- Backs the soft gripping face of a robot's fingertip.
- Datum: the pivot at the finger's root, measured along the finger.
- Finger: steel blade, 6 mm wide and 4.2 mm thick, flat from 5.4 to 31.5 mm, with M2 threads right through at 12 and 25 mm.
- The pivot's round eye ends at 3.8 mm and stands 3.5 mm in front of the blade's flat face. The gripping surface must stand proud of it.
- A silicone sheet, 0.8 mm thick, is glued over the whole front. The screws must lie under it.
- Contact is wanted from about 6 to 34 mm.
- Load: 235 N toward the blade, now and then at the far end.
- 4,000 a year.

The eye beside it sets the thickness. At 3.5 mm the metal is level with the eye, and the 0.8 mm of silicone stands proud, so the soft face touches first.

The pad is 28 mm long and 8 mm wide. It overhangs the blade by 1 mm at each side and 2.5 mm at the tip. If all 235 N press on that end, they bend it to 235 × 2.5 / 16.3 = 36 MPa, which 6061 bears easily.

Two holes, 13 mm apart, are countersunk from the front so that the heads lie under the silicone. M2 × 8 screws then pass through the full 4.2 mm of thread and show by 0.3 mm behind.

The corners have a 1.5 mm radius, and the back edges are chamfered by 0.4 mm. It is a small block with holes from one side, so it is milled, then anodised.

CAD program (CadQuery, mm):

```python
"""Finger pad. The origin is the middle of its front face, 20 mm from the pivot; x runs toward the fingertip, z toward the blade."""

import cadquery as cq

CLEAR = {2: 2.4, 2.5: 2.9, 3: 3.4, 4: 4.5, 6: 6.6}
SUNK_HEAD = 2.24  # ISO 10642, in diameters
FINGER_ROOT = 6
PAD = (28, 8, 3.5)
PAD_EDGE = 0.4
PAD_SCREW, PAD_SCREWS = (2, 8), (12, 25)  # thread and length; places along the finger


def pad_holes():
    return [(y - FINGER_ROOT - PAD[0] / 2, 0) for y in PAD_SCREWS]


def make_tile(length, width, thick):
    return (
        cq.Workplane("XY")
        .box(length, width, thick, centered=(True, True, False))
        .edges("|Z")
        .fillet(1.5)
    )


m = PAD_SCREW[0]
pad = (
    make_tile(*PAD)
    .faces(">Z")
    .chamfer(PAD_EDGE)
    .faces("<Z")
    .workplane(origin=(0, 0, 0))
    .pushPoints(pad_holes())
    .cskHole(CLEAR[m], SUNK_HEAD * m, 90)
)

result = pad
```
